- Joins the frame of a 27 kg drone to a landing skid; leans outward 20° from upright.
- Datum: the skid's axis, measured up along the leg.
- Lower fitting: 18 mm bore, grips from 11 to 44 mm.
- Upper socket: 18 mm bore, grips from 303 mm to its seat at 357 mm.
- A cross brace is clamped on at 130 mm, with one M3 screw through the leg, fore and aft.
- Hard landing: 400 N straight up at the skid.
- Wet grass, mud and spray.
- Must be cheap to replace: 1,200 a year, spares not counted.

Seat to seat the leg is 346 mm long, and both fittings want 18 mm outside. That suits plain drawn tube, sawn to length, so a spare costs little and needs no mould.

I take 6061-T6 with a 1.5 mm wall, anodised against the wet. Without any help from the brace, the landing load acts 303 × sin 20° = 104 mm from the socket's mouth. That is 41 N m over a section modulus of 296 mm³, about 140 MPa, roughly half the alloy's yield strength.

The only machining is a 3.1 mm cross hole, 119 mm from the lower end, for the brace's screw. It runs fore and aft, so it lies on the neutral axis when the leg bends sideways and costs almost no strength there. Ends stay square and plain, since the fittings clamp round the tube.

CAD program (CadQuery, mm):

```python
"""Leg. z = 0 is its lower end, 11 mm up the leg from the skid's axis; z runs up the leg, x fore and aft."""

from math import cos, radians
import cadquery as cq

SLEEVE_OD = 30
LEG_D = 18
LEG_WALL = 1.5
LEG_SPLAY = 20
LEG_L = 346
BRACE_Z = 137
TEE_SEAT = 11
TEE_BOLT_HOLE = 3.1
SKID_Z = SLEEVE_OD / 2
BRACE_RUN = (BRACE_Z - SKID_Z) / cos(radians(LEG_SPLAY))

LEG_BOLTS = [BRACE_RUN - TEE_SEAT]
d = LEG_D
wall = LEG_WALL
length = LEG_L
cross_holes = LEG_BOLTS
cross_d = TEE_BOLT_HOLE

tube = cq.Workplane("XY").circle(d / 2).circle(d / 2 - wall).extrude(length)
holes = (
    cq.Workplane("YZ")
    .pushPoints([(0, z) for z in cross_holes])
    .circle(cross_d / 2)
    .extrude(d / 2, both=True)
)

result = tube.cut(holes)
```
